Each driven wheel of a robotic mower has a hollow rubber tyre without air. The rim carries that tyre and takes the torque from the axle.

Datum: the wheel's axis at the middle of the tread, z outward.
- Axle: 12 mm, with two flats 9 mm apart. A 20 mm washer backs the hub at z = -4.2, and the axle ends at z = 16.9. An 18 mm washer under a screw clamps the hub, and must then land on the axle's end.
- Tyre: the inner bead has a 96 mm bore from z = -31 to -28.9, with four slots 5.2 mm wide and 2.1 mm deep. The outer wall runs inward as a flat apron, from z = 28.9 to 31.
- A cover disc lies on the apron at z = 31. Its eight posts, on a 72 mm circle, end at z = 17 and take 2.9 mm screws from inboard.
- A fixed drum, 84 mm across, reaches in to z = -30.5; a 28 mm neck reaches z = -8.5.
- Peak torque 5 N m, wheel load 50 N, mud and water.
- 6,000 a year.

Torque enters at two small flats and leaves at a soft tyre. Glass-filled nylon, PA6-GF30, is stiff enough for the first and moulds the shapes for the second.

The hub fits the flats closely over 14 mm, with draft beyond. At 5 N m the pressure at the edge of a flat is 5,000 / (2 × 14 × 3.97² / 3) = 34 MPa, which this nylon bears. The hub's outer face lies at z = 17, 0.1 mm beyond the axle, so the washer settles on steel and the screw's load doesn't creep away in the plastic.

A 3 mm web with eight ribs joins hub and sleeve. It sits far outboard, which leaves the inside free for drum and neck.

The sleeve is a little over 2 mm thick. A flange 106 mm across backs the tyre's inner bead, and four keys, 5 mm wide and 2 mm high, enter its slots. The sleeve's outer end stops at z = 29.2, so the apron is squeezed by 0.3 mm against the disc.

CAD program (FreeCAD, mm):

```python
"""Rim."""

import math
import FreeCAD as App
import Part
from FreeCAD import Vector

WHEEL_X = 178.5
WALL = 3
DRAFT = 0.6  # on ribs and keys
SMALL_COVE = WALL / 4
SMALL_CLEAR = 3.2
DRIVE_X = 114
AXLE_D = 12
AXLE_FLATS = 9
AXLE_SHOULDER = 58
HUB_LAND = 14
TYRE_HALF = 31
BEAD_R = 48
TYRE_WALL = 2.1  # thin enough to strip off its core
DISC_R = 53
DISC_T = 3
DISC_PCD = 72
DISC_SCREWS = 8
WEB_Z = 14
KEY_W = 5
KEY_H = 2
RIM_KEYS = 4
RIM_COVE = 1.2
PLATE_T = 2.28

ORIGIN = Vector(0, 0, 0)
UP = Vector(0, 0, 1)


def tan(angle):
    return math.tan(math.radians(angle))


def circled(diameter, count, start=0):
    angles = [math.radians(start + k * 360 / count) for k in range(count)]
    return [(diameter / 2 * math.cos(a), diameter / 2 * math.sin(a)) for a in angles]


def tapered(x, length, width, root, tip):
    """A block centred at x, with draft from its root to its tip."""
    height = abs(tip - root)
    by = height * tan(DRAFT)
    a, b = length / 2, width / 2
    block = Part.makeWedge(-a, 0, -b, -b + by, -a + by, a, height, b, b - by, a - by)
    turn = App.Rotation(Vector(1, 0, 0), 90 if tip > root else -90)
    block.Placement = App.Placement(Vector(x, 0, root), turn)
    return block


def around(shape, count):
    return [shape.rotated(ORIGIN, UP, k * 360 / count) for k in range(count)]


def turned(profile):
    """A profile (radius, z) revolved about an upright axis; a third figure rounds that corner."""
    points = [Vector(corner[0], 0, corner[1]) for corner in profile]
    bends = []
    for k, (point, corner) in enumerate(zip(points, profile)):
        if len(corner) < 3:
            bends.append([point])
            continue
        radius = corner[2]
        into = (point - points[k - 1]).normalize()
        out = (points[(k + 1) % len(points)] - point).normalize()
        half = into.getAngle(out) / 2
        reach = radius * math.tan(half)
        inward = (out - into).normalize()
        middle = point + inward * (radius / math.cos(half) - radius)
        bends.append([point - into * reach, middle, point + out * reach])
    edges = []
    for bend, following in zip(bends, bends[1:] + bends[:1]):
        if len(bend) == 3:
            edges.append(Part.Arc(*bend).toShape())
        edges.append(Part.LineSegment(bend[-1], following[0]).toShape())
    return Part.Face(Part.Wire(edges)).revolve(ORIGIN, UP, 360)


def bores(spots, start, end, diameter):
    return [Part.makeCylinder(diameter / 2, end - start, Vector(x, y, start)) for x, y in spots]


def rim_keys(end):
    """Keys along the rim, which drive the tyre's inner bead."""
    return around(tapered(BEAD_R, 2 * KEY_H, KEY_W, -TYRE_HALF, end), RIM_KEYS)


DISC_SPOTS = circled(DISC_PCD, DISC_SCREWS, 180 / DISC_SCREWS)


def double_d(diameter, flats, start, end):
    """A hole with two flats, which fits along its middle and has draft toward both ends."""
    middle, flare = (start + end) / 2, (end - start - HUB_LAND) / 2 * tan(2)
    steps = [(start, flare), (middle - HUB_LAND / 2, 0), (middle + HUB_LAND / 2, 0), (end, flare)]
    bore = turned([(0, start)] + [(diameter / 2 + by, z) for z, by in steps] + [(0, end)])
    right = [Vector(flats / 2 + by, -diameter, z) for z, by in steps]
    left = [Vector(-p.x, p.y, p.z) for p in reversed(right)]
    slab = Part.Face(Part.makePolygon(right + left + right[:1])).extrude(Vector(0, 2 * diameter, 0))
    return bore.common(slab)


HUB_Z = DRIVE_X + AXLE_SHOULDER + PLATE_T - WHEEL_X


def inside_corners(part, tip):
    """The hollow corners between the web, the hub, the rim and the ribs, whose tips are at the given height."""
    found = []
    for edge in part.Edges:
        if not all(tip - 0.01 < v.Z < WEB_Z + 0.01 for v in edge.Vertexes):
            continue
        # the long straight edges of the rib tips are proud
        if isinstance(edge.Curve, Part.Line) and edge.CenterOfMass.z < tip + 0.01:
            continue
        found.append(edge)
    return found


def make_rim():
    back, end, web = -TYRE_HALF - DISC_T, TYRE_HALF - TYRE_WALL + 0.3, WEB_Z + WALL
    rim = turned([
        (BEAD_R - 1.9, back),
        (DISC_R - 0.05, back),
        (DISC_R, -TYRE_HALF),
        (BEAD_R + 0.35, -TYRE_HALF, SMALL_COVE),
        (BEAD_R - 0.25, end),
        (BEAD_R - 2.5, end),
        (BEAD_R - 2.7, web, RIM_COVE),
        (0, web),
        (0, HUB_Z),
        (9.3, HUB_Z),
        (9.6, WEB_Z),
        (BEAD_R - 2.5, WEB_Z),
    ])
    inner, outer, tip = 17 / 2, BEAD_R - 1.5, HUB_Z + 2
    rib = tapered((inner + outer) / 2, outer - inner, 2.2, WEB_Z + 1, tip)
    rim = rim.multiFuse(around(rib, DISC_SCREWS))
    rim = rim.makeFillet(RIM_COVE, inside_corners(rim, tip))
    rim = rim.multiFuse(rim_keys(end)).removeSplitter()
    holes = [double_d(AXLE_D + 0.1, AXLE_FLATS + 0.1, HUB_Z - 1, web + 1)]
    holes += bores(DISC_SPOTS, WEB_Z - 1, web + 1, SMALL_CLEAR)
    for hole in holes:
        rim = rim.cut(hole)
    return rim


result = make_rim()
Part.show(result)
```
